The robot's arm bolts straight onto this rigid internal gear, the output of a flat strain wave reducer, 2,000 a year. Heights run from its seat on the bearing's inner ring. That ring has a 38.2 mm pilot bore 2.45 mm deep, with a 0.6 mm O-ring at the bottom to be squeezed to 0.45 mm. A flexible gear of 100 teeth, module 0.35, stands inside, held still, with its mouth at +2 mm and its teeth 4 mm long; the ratio wanted is about 50:1. The arm's twelve M2.5 bolts on a 42.5 mm circle pass through into the ring, as do two M2.5 screws that hold the unit together before mounting. A seal's dust lip runs on 48 mm, 0.6 mm above the seat. Torque reaches 23 N m.

A difference of two teeth gives 102 here, and 102 / 2 = 51:1 with the flexible gear held. The teeth run from +2 to -2 mm, so their lower half lies inside the 38.19 mm spigot. Between the tooth roots and the spigot's outside 0.95 mm of steel remains. The spigot ends 0.45 mm above the pilot's bottom and so presses the O-ring.

The arm's face stands at +2.5 mm, 0.5 mm above the teeth, so an arm plate cannot touch the flexible gear. The arm's bolts clamp this part directly: 12 x 2,000 N x 0.15 x 0.02125 m = 76 N m of friction against 23.

It is turned from tempered 42CrMo4 tube, drilled 2.7 mm and broached straight through. Spigot and seat are ground on an arbor in the teeth, then the output face parallel to the seat. At 2.5 mm the flange is too thin to sink an M2.5 head, so the two screws' heads stand 2.5 mm out of the output face. The arm must have two pockets for them on the 42.5 mm circle, opposite each other and each midway between two bolts, 5 mm across and 3 mm deep; a flat plate would rest on the heads and not on this part. The pockets cut right across the output face, which is 4.6 mm wide, from the greased teeth to the outer chamfer, so they are filled with sealant as the arm goes on.

CAD program (CadQuery, mm):

```python
"""Hat circular spline. The end of its spigot presses an O-ring into the inner ring's pilot.
+Z points toward the arm. The seat is at z = -1, so heights from the seat are z + 1."""

import math
import cadquery as cq


class Gear:
    def __init__(self, module, teeth, pitch_d, wave, flank_angle, thinning):
        self.module = module
        self.teeth = teeth
        self.pitch_d = pitch_d
        self.wave = wave
        self.flank_angle = flank_angle
        self.thinning = thinning


EDGE = 0.3  # lead-in on bores, spigots and outer edges
BREAK = 0.2  # on small edges
NICK = 0.1  # on the ends of thin walls
PILOT_PLAY = 0.01  # off the diameter of each spigot; spigots and their bores are ground
HAT_GEAR = Gear(0.35, 100, 35.1, 0.27, 8, 0.0055)
MORE_TEETH = 2
ADDENDUM, SPLINE_ADDENDUM, DEDENDUM = 0.5, 0.45, 0.7
TIP_ARC, ROOT_ARC, ROOT_FILLET = 0.8, 1.6, 0.5
TOOTH_WIDTH = 4
RIM_RUN_OUT = 1  # from the toothed rim down to the tube
HAT_BOLTS = 12
HAT_SPLINE_D = 48
HAT_FRONT, HAT_MOUTH = 1.5, 1
HAT_RECESS_D = 38.2
HAT_SPLINE_CIRCLE, HAT_SPLINE_HOLE = 42.5, 2.7  # for M2.5, ISO 273 fine
HAT_SPLINE_SCREWS, HAT_SPLINE_SCREW_ANGLE = 2, 90
HAT_SPLINE_SEAT = -1
HAT_SPIGOT_D = 38.2


def polar(radius, degrees):
    return radius * math.cos(math.radians(degrees)), radius * math.sin(math.radians(degrees))


def circle_of(diameter, count, start=0):
    return [polar(diameter / 2, start + 360 * k / count) for k in range(count)]


def between(count):
    """The start angle of a hole circle that has +X midway between two holes."""
    return 180 / count


HAT_SPLINE_BOLTS_AT = circle_of(HAT_SPLINE_CIRCLE, HAT_BOLTS, between(HAT_BOLTS))
HAT_SPLINE_SCREWS_AT = circle_of(HAT_SPLINE_CIRCLE, HAT_SPLINE_SCREWS, HAT_SPLINE_SCREW_ANGLE)


def spline_bore(gear):
    return gear.pitch_d + 2 * (1 - SPLINE_ADDENDUM) * gear.module


def tooth_count(gear, inner):
    return gear.teeth + MORE_TEETH * inner


def gap_flank(gear, inner, steps=2):
    """One side of a tooth gap, along root fillet, root arc and tip arc, as (radius, degrees from the gap's middle), in so many steps an arc.
    inner: of the circular spline, whose teeth point inward; else of the flexspline."""
    pitch_r, outward = gear.pitch_d / 2 + gear.module * inner, -1 if inner else 1
    half_gap = math.pi * pitch_r / tooth_count(gear, inner) / 2 + gear.thinning / 2 * inner
    on_pitch = cq.Vector(*polar(1, -gear.flank_angle))  # x across the gap, y toward the tips
    root_end = math.degrees(math.asin((ROOT_FILLET - DEDENDUM + ROOT_ARC * on_pitch.y) / (ROOT_ARC - ROOT_FILLET)))
    tip_end = math.degrees(math.asin(on_pitch.y - (SPLINE_ADDENDUM if inner else ADDENDUM) / TIP_ARC))
    fillet_centre = cq.Vector(*polar(ROOT_ARC - ROOT_FILLET, root_end)) - on_pitch * ROOT_ARC
    arcs = [(fillet_centre, ROOT_FILLET, -90, root_end), (on_pitch * -ROOT_ARC, ROOT_ARC, root_end, -gear.flank_angle),
            (on_pitch * TIP_ARC, -TIP_ARC, -gear.flank_angle, tip_end)]
    flank = [fillet_centre - cq.Vector(0, ROOT_FILLET)]
    for centre, radius, start, end in arcs:
        flank += [centre + cq.Vector(*polar(radius, start + (end - start) * (k + 1) / steps)) for k in range(steps)]
    return [(pitch_r + outward * p.y * gear.module, math.degrees((half_gap + p.x * gear.module) / pitch_r)) for p in flank]


def gap_start(gear, inner):
    """The flexspline has a tooth on +X, the circular spline a gap."""
    return 0 if inner else between(gear.teeth)


def tooth_gaps(gear, inner, mouth):
    """All gaps, straight from end to end, each open a little way past the tips."""
    flank = gap_flank(gear, inner)
    opening = (flank[-1][0] + (-1 if inner else 1) * gear.module, flank[-1][1])
    left, right = ([polar(r, side * angle) for r, angle in [*flank, opening]] for side in (1, -1))
    room = (
        cq.Workplane("XY", origin=(0, 0, mouth))
        .moveTo(*left[0])
        .threePointArc(left[1], left[2])
        .threePointArc(left[3], left[4])
        .threePointArc(left[5], left[6])
        .lineTo(*left[7])
        .lineTo(*right[7])
        .lineTo(*right[6])
        .threePointArc(right[5], right[4])
        .threePointArc(right[3], right[2])
        .threePointArc(right[1], right[0])
        .close()
        .extrude(-(TOOTH_WIDTH + RIM_RUN_OUT * (not inner)))
        .val()
    )
    count = tooth_count(gear, inner)
    return cq.Compound.makeCompound([
        room.rotate(cq.Vector(0, 0, 0), cq.Vector(0, 0, 1), gap_start(gear, inner) + 360 * k / count)
        for k in range(count)])


bore, spigot, end = spline_bore(HAT_GEAR) / 2, (HAT_SPIGOT_D - PILOT_PLAY) / 2, HAT_MOUTH - TOOTH_WIDTH
spline = (
    cq.Workplane("XZ")
    .polyline([
        (bore, HAT_MOUTH), (HAT_RECESS_D / 2 - (HAT_FRONT - HAT_MOUTH), HAT_MOUTH), (HAT_RECESS_D / 2, HAT_FRONT),
        (HAT_SPLINE_D / 2 - EDGE, HAT_FRONT), (HAT_SPLINE_D / 2, HAT_FRONT - EDGE),
        (HAT_SPLINE_D / 2, HAT_SPLINE_SEAT + BREAK), (HAT_SPLINE_D / 2 - BREAK, HAT_SPLINE_SEAT),
        (spigot, HAT_SPLINE_SEAT), (spigot, end + NICK), (spigot - NICK, end),
        (bore + BREAK, end), (bore, end + BREAK)])
    .close()
    .revolve(360, (0, 0, 0), (0, 1, 0))
    .faces(">Z")
    .workplane(origin=(0, 0, HAT_FRONT))
    .pushPoints(HAT_SPLINE_BOLTS_AT + HAT_SPLINE_SCREWS_AT)
    .hole(HAT_SPLINE_HOLE)
    .cut(cq.Workplane(obj=tooth_gaps(HAT_GEAR, True, HAT_MOUTH)))
)

result = spline
```
